We need the foot plate of a welded head that pulls the breast off ducks and geese. Take the plate's centre as datum, with x towards the user. Two upright webs are welded on top, running from x = -56 to 59 mm and meeting the plate 18 mm to either side of the centre line. A 26.5 mm wide channel is welded on at x = 56 to 74 mm.

Four M6 bolts, with heads 10 mm across flats, hold it to a steel plate below, at 115 mm centres along x and 68 mm across. Pulling tilts the head forward with 150 N·m, margin included. Blood and wash water run over it daily. The run is 400 a year.

Blood and washing call for bare stainless, and the parts above are welded on, so this is 304 sheet: laser cut, tumbled, and passivated after welding.

The outline is 155 × 102 mm. In front it runs 3.5 mm past the channel's foot, which leaves a land for the weld. The bolt centres keep 20 and 17 mm from the edges, and the corners are rounded to 10 mm.

Thickness follows from the rear bolts. Tilting about the front edge, 150 N·m over 135 mm puts 0.56 kN on each, acting 16 mm outside the web's foot. If only 20 mm of plate width carries that, 4 mm sheet sees about 170 MPa. At 3 mm it would see about 300 MPa, above the roughly 210 MPa at which 304 yields.

The 6.6 mm holes give the M6 bolts clearance.

The part in OpenSCAD (millimetres):

```openscad
// Base.

$fn = 96;

base_l = 155;
base_w = 102;
base_r = 10;
base_t = 4;
bolt_x = 115;  // between centres
bolt_y = 68;
bolt_hole = 6.6;

eps = 0.01;

module plate() {
    linear_extrude(base_t)
        offset(r = base_r)
            square([base_l - 2 * base_r, base_w - 2 * base_r], center = true);
}

module bolt_holes() {
    for (x = [-1, 1], y = [-1, 1])
        translate([x * bolt_x / 2, y * bolt_y / 2, -eps])
            cylinder(d = bolt_hole, h = base_t + 2 * eps);
}

difference() {
    plate();
    bolt_holes();
}
```
